This is the rear half of a toy robot's left hand, which must hold a 20 g accessory 28 mm below the cuff; all heights are from the cuff's lower edge, on the arm's axis. The hand turns 90 degrees each way in a cuff collar bored 8.2 mm and 3.2 mm high, above which a 6 x 1.5 mm ring is squeezed to 1.2 mm under a rib at 6.4 mm, and two stops lie 6 mm before and behind the axis, from 2.5 mm inward of it. The front half meets this one in the plane of the arm, with a 4.1 mm spigot for a 2 x 8 screw, 7.5 mm outward and 7.5 mm down, ending 1.4 mm behind the plane, and a 3.05 mm hole 7.7 to 9.5 mm in front of it; between the halves a thumb 7.4 mm thick, bored 3.3 mm, swings about an axis 3.3 mm inward and 6.5 mm down. Round that axis a 3 x 1.5 mm friction ring is squeezed to 1.2 mm between the thumb and the front half, and presses the thumb toward this half. Make 200,000 a year.

A separate thumb pin would be one more piece to handle, so this half carries it. The pin is 3.1 mm at the root, tapers to 2.9 mm and reaches 9.1 mm forward into the front half's hole, so it is held at both ends. The ring presses the thumb on a small raised face at the pin's root, 0.15 mm high, so that it doesn't rub on the palm's edge.

Half of the wrist is moulded on. It has an 8 mm neck, an 11 mm flange that rests on the collar, and a 6 mm spigot that centres the ring. A lug on the flange reaches 7.9 mm out, and its half here is 2.5 mm thick, so it meets the stops at 90 degrees. The neck is bored 3.6 mm, which thins its wall to 2.2 mm.

Two fingers belong to this half. They curl inward at the tips, so an accessory can rest on them. The piece is ABS, hollow with walls of 1.6 to 3 mm, and takes its screw in a well from behind. The hollow runs on into both fingers' tips, to 1.6 mm from their skin. If it stopped 7 mm short of the long one's end, that tip would be solid and 5.2 mm thick, and would sink. So would a solid post behind the thumb pin, 4.4 mm thick on a 1.6 mm wall. The post is therefore cored from behind, 2 mm wide and 9.4 mm deep, which leaves 1.1 mm round the core and 1.6 mm behind the pin's root.

CAD program (FreeCAD, mm):

```python
"""Left hand back. The origin lies on the arm's axis, 80 above the cuff's lower edge; x points outward, y back and z up."""

import math

import FreeCAD as App
import Part
from FreeCAD import Vector

BACK = Vector(0, 1, 0)
UP = Vector(0, 0, 1)
WALL = 1.6
DRAFT = 1
RIB_DRAFT = 0.6
FAR = 45  # beyond every shell
CLEAR_D = 2.3
SPIGOT_D = 4.1
SPIGOT_IN = 1.2
WELL_D, WELL_TUBE_D, WELL_FLOOR = 4.6, 7, 1.6
SEAT = 1.4  # from the parting to where boss and well meet
RING_BORE = 6
WRIST_Z, WRIST_D, WRIST_L, WRIST_BORE, WRIST_FLANGE_D, WRIST_FLANGE_T, WRIST_LUG = -80, 8, 3.2, 3.6, 11, 2, 5
HAND_DEPTH, FINGER_DEPTH = 11, 5.2
PALM = ((12.4, -80.3, 3), (14.6, -90, 14), (13.6, -100, 3), (4.6, -99, 3), (3, -92.5, 6), (-2.5, -89.8, 4), (-8.6, -89, 3), (-8, -80.3, 3))
LONG_FINGER = ((13.8, -94, 2), (13.3, -102, 8), (8, -112.3, 4), (2.5, -114, 2), (0.5, -117.4, 2), (-14.5, -118, 2), (-14, -113, 2), (-1, -109, 5), (4, -104, 6),
               (5.1, -94, 2))
SHORT_FINGER = ((13.1, -93, 2), (12.5, -101.7, 8), (7.5, -111.5, 4), (2, -113.2, 2), (0, -116.3, 2), (-11, -116.9, 2), (-10.7, -112.8, 2), (-0.7, -109.7, 5),
                (4.7, -104.4, 6), (5.8, -93, 2))
PALM_STEP, HAND_RELIEF = ((-12, -78), (2.6, -78), (5.4, -91, 12), (6.4, -102), (-12, -102)), 0.6  # the back of the hand stands proud of this
KNUCKLES = (((3, -103.4), (13, -106.6)), ((2.4, -109), (3.6, -116)))
CREASE_W, CREASE_SUNK = 0.5, 0.35
HAND_SCREWS = ((7.5, -87.5),)
THUMB_AT = (-3.3, -86.5)
THUMB_PIN_D = 3
THUMB_PLAY = 0.15
THUMB_CORE_D = 2  # cores the post behind the thumb's pin, which would sink if it were solid
sin, cos, tan = (lambda a, f=f: f(math.radians(a)) for f in (math.sin, math.cos, math.tan))


def polar(at, r, angle):
    return at[0] + r * cos(angle), at[1] + r * sin(angle)


def spot(a, b, h=0):
    return Vector(a, h, b)


def post(at, d, h0, h1, draft=0):
    """A round post or hole, d across at h0, that widens toward h1 by its draft."""
    start, way, length = spot(*at, h0), BACK * (h1 - h0), abs(h1 - h0)
    if draft:
        return Part.makeCone(d / 2, d / 2 + length * tan(draft), length, start, way)
    return Part.makeCylinder(d / 2, length, start, way)


def outline(corners, h=0, inset=0):
    """A closed wire through corners (a, b) or (a, b, radius), moved in by inset."""
    points = [Vector(c[0], c[1], 0) for c in corners]
    turn = math.copysign(1, sum(p.cross(q).z for p, q in zip(points, points[1:] + points[:1])))
    runs = []
    for k, corner in enumerate(corners):
        into = points[k] - points[k - 1]
        out = points[(k + 1) % len(points)] - points[k]
        into.normalize()
        out.normalize()
        bend = math.atan2(into.cross(out).z, into.dot(out))
        left = Vector(-(into + out).y, (into + out).x, 0)
        left.normalize()
        tip = points[k] + left * (turn * inset / math.cos(bend / 2))
        if len(corner) > 2:
            r = max(corner[2] - inset * turn * math.copysign(1, bend), 0.2)
            leg = r * abs(math.tan(bend / 2))
            run = [tip - into * leg, tip + left * math.copysign(r / math.cos(bend / 2) - r, bend), tip + out * leg]
        else:
            run = [tip]
        runs.append([spot(p.x, p.y, h) for p in run])
    edges = []
    for run, following in zip(runs, runs[1:] + runs[:1]):
        if len(run) > 1:
            edges.append(Part.Arc(*run).toShape())
        edges.append(Part.LineSegment(run[-1], following[0]).toShape())
    return Part.Wire(edges)


def slab(corners, h0, h1, draft=0, inset=0, edge=0):
    """An outline drawn from h0 to h1; it widens by its draft, and its far edge is rounded."""
    near = outline(corners, h0, inset)
    if draft:
        solid = Part.makeLoft([near, outline(corners, h1, inset - abs(h1 - h0) * tan(draft))], True, True)
    else:
        solid = Part.Face(near).extrude(BACK * (h1 - h0))
    if edge:
        solid = solid.makeFillet(edge, [e for e in solid.Edges if abs(e.CenterOfMass.y - h1) < 1e-4])
    return solid


def box(a0, a1, b0, b1):
    return (a0, b0), (a1, b0), (a1, b1), (a0, b1)


def turned(profile, at=Vector(0, 0, 0), axis=UP, angle=360):
    """A profile of corners (radius, height) turned about an axis."""
    solid = Part.Face(outline(profile)).revolve(Vector(0, 0, 0), UP, angle)
    solid.Placement = App.Placement(at, App.Rotation(UP, axis))
    return solid


def below(inset):
    """Rooms reach a little past the parting, skins end on it."""
    return -0.3 if inset > 0 else 0


def strip(start, end, width):
    """The corners of a straight strip."""
    angle = math.degrees(math.atan2(end[1] - start[1], end[0] - start[0]))
    return [polar(at, width / 2, angle + turn) for at, turn in ((start, 90), (start, -90), (end, -90), (end, 90))]


def creases(lines, face):
    """Fine grooves across a flat face."""
    return [slab(strip(*line, CREASE_W), face - CREASE_SUNK, face + 0.1, 20) for line in lines]


def well_tubes(places, seat=SEAT):
    return [post(at, WELL_TUBE_D, seat - SPIGOT_IN, FAR, RIB_DRAFT) for at in places]


def wells(places, seat=SEAT):
    return [post(at, WELL_D, seat + WELL_FLOOR, FAR, RIB_DRAFT) for at in places]


def screw_holes(places, seat=SEAT, spigot=SPIGOT_D):
    """The screw's hole through a well's floor, and the socket for the other half's spigot."""
    holes = [(0, seat - SPIGOT_IN - 0.1), (spigot / 2 + 0.2, seat - SPIGOT_IN - 0.1), (spigot / 2 + 0.05, seat), (CLEAR_D / 2, seat),
             (CLEAR_D / 2, seat + WELL_FLOOR + 0.1), (0, seat + WELL_FLOOR + 0.1)]
    return [turned(holes, spot(*at), BACK) for at in places]


WRIST_FLANGE = (WRIST_Z + WRIST_L, WRIST_Z + WRIST_L + WRIST_FLANGE_T)


def hand_form(inset=0):
    """Half of the palm with two of the four fingers, which lie close together. The room inside runs on into their tips"""
    palm = slab(PALM, below(inset), HAND_DEPTH - (inset or -HAND_RELIEF), -DRAFT, inset, max(2.4 - inset, 0))
    if inset:
        fingers = [slab(finger, below(inset), deep - inset, -DRAFT, inset)
                   for finger, deep in ((LONG_FINGER, FINGER_DEPTH), (SHORT_FINGER, HAND_DEPTH - 0.8))]
    else:
        fingers = [slab(LONG_FINGER, 0, FINGER_DEPTH, -DRAFT, edge=0.5), slab(SHORT_FINGER, 0, HAND_DEPTH - 0.8, -DRAFT, edge=1.4)]
    return palm.multiFuse(fingers).removeSplitter()


def hand_shell(*inside):
    """The wrist has a flange with a stop lug, and a spigot for its friction ring."""
    (low, top), r, bore, flange, spigot = WRIST_FLANGE, WRIST_D / 2, WRIST_BORE / 2, WRIST_FLANGE_D / 2, RING_BORE / 2
    wrist = turned([(bore, WRIST_Z - 1.5), (r, WRIST_Z - 1.5), (r, low), (flange, low + 0.05), (flange, top - 0.05), (spigot, top), (spigot, top + 1),
                    (bore, top + 1)], angle=180)
    lug = slab(box(r, flange + 2.4, low + 0.1, top - 0.1), 0, WRIST_LUG / 2)
    shell = hand_form().multiFuse([wrist, lug]).removeSplitter()
    shell = shell.cut([slab(PALM_STEP, HAND_DEPTH, HAND_DEPTH + 1, 50), *creases(KNUCKLES, HAND_DEPTH - 0.8)]).removeSplitter()
    room = hand_form(WALL).cut(list(inside)).removeSplitter()
    return shell.cut(room).removeSplitter()


def make_left_hand_back():
    """Its pin is the thumb's pivot."""
    shell = hand_shell(*well_tubes(HAND_SCREWS), post(THUMB_AT, THUMB_PIN_D + 1.2, -1, FAR, RIB_DRAFT))
    shell = shell.multiFuse([post(THUMB_AT, THUMB_PIN_D + 1.2, 0, -THUMB_PLAY),
                             post(THUMB_AT, THUMB_PIN_D + 0.1, 0.5, 1.9 - HAND_DEPTH, -RIB_DRAFT)]).removeSplitter()
    return shell.cut([*wells(HAND_SCREWS), *screw_holes(HAND_SCREWS), post(THUMB_AT, THUMB_CORE_D, WALL, FAR, RIB_DRAFT)]).removeSplitter()


result = make_left_hand_back()
Part.show(result)
```
